A steel bar in the tray of a pool cleaner must stay dry for the product's life, and this lid closes its box; 100,000 are needed a year. The box is ASA, 16.5 x 73.5 mm inside at its rim, with a wall 3.2 mm thick there, and the bar's top lies 2 mm below the rim. At 2 m depth the water presses on the lid with 20 kPa, and nobody ever needs to open it again.

A joint that never opens can be welded, which saves a seal and screws. The lid is therefore moulded in ASA like the box, and welded by ultrasound.

A ridge 0.8 mm wide and 0.4 mm high runs round the underside, over the box's wall. It gathers the energy and melts first. Inside it a tongue, 16.2 mm wide at its root, centres the lid in the 16.5 mm opening. When the ridge has melted, the tongue reaches 1 mm into the box and stops 1 mm above the bar.

The bar needs that gap. It is sawn from hot-rolled flat and stands 30 mm high, a size that may be 0.75 mm over. Under a tongue 0.9 mm longer, with a gap of 0.1 mm, such a bar would hold the lid 0.65 mm off its seat, where the 0.4 mm ridge can't touch the rim and nothing is welded. The 1 mm above the bar is 0.75 mm for the steel and 0.25 mm for the mouldings. A bar as far under size can lift 1.75 mm, so it may knock when the tray is tipped out.

The plate is 3 mm thick and 22.8 x 79.8 mm, to cover the whole rim. Over the 16.5 mm span, 20 kPa stress it by 0.75 x 0.02 x 16.5² / 3² = 0.5 MPa, so it needs no ribs.

The part in FreeCAD (millimetres):

```python
"""Ballast lid. Its origin is on the box's rim. A tongue locates it, and a ridge directs the ultrasonic weld; it is drawn before that melts."""

import math

import FreeCAD as App
import Part
from FreeCAD import Vector

DRAFT = 1
WALL, STOUT_WALL = 3, 3.5
BALLAST = (15, 72, 30)
BALLAST_PLAY = 0.4
WELD_SINK = 0.4


def slab(length, width, corner, z):
    """The outline of a rounded rectangle, centred on the z axis."""
    x, y = length / 2 - corner, width / 2 - corner
    centres = [(x, y), (-x, y), (-x, -y), (x, -y)]
    arcs = [
        Part.makeCircle(corner, Vector(cx, cy, z), Vector(0, 0, 1), 90 * i, 90 * (i + 1))
        for i, (cx, cy) in enumerate(centres)
    ]
    edges = []
    for arc, following in zip(arcs, arcs[1:] + arcs[:1]):
        edges += [arc, Part.makeLine(arc.Vertexes[-1].Point, following.Vertexes[0].Point)]
    return Part.Wire(edges)


def box_outline(grow, z, lean=0):
    """A ballast box's inside, grown, then drawn in by the lean."""
    return slab(
        BALLAST[0] + 2 * (BALLAST_PLAY + grow - lean),
        BALLAST[1] + 2 * (BALLAST_PLAY + grow - lean),
        max(grow, 0) + 1 - lean,
        z,
    )


def drafted(grow, z0, z1, angle=DRAFT):
    """The box outline laid at z0 and extruded to z1, its sides leaning in by the angle (out, if negative)."""
    lean = abs(z1 - z0) * math.tan(math.radians(angle))
    return Part.makeLoft([box_outline(grow, z0), box_outline(grow, z1, lean)], True, True)


ridge = drafted(2.1, WELD_SINK, 0, 35).cut(drafted(1.3, WELD_SINK, 0, -35))
# once welded, 1 mm above the bar, which may be 0.75 over size
tongue = drafted(0.2, WELD_SINK, -0.6, 3).cut(drafted(-1.6, WELD_SINK, -0.6, -3))
lid = drafted(STOUT_WALL, WELD_SINK, WELD_SINK + WALL)
lid = lid.fuse([ridge, tongue]).removeSplitter()

result = lid
Part.show(result)
```
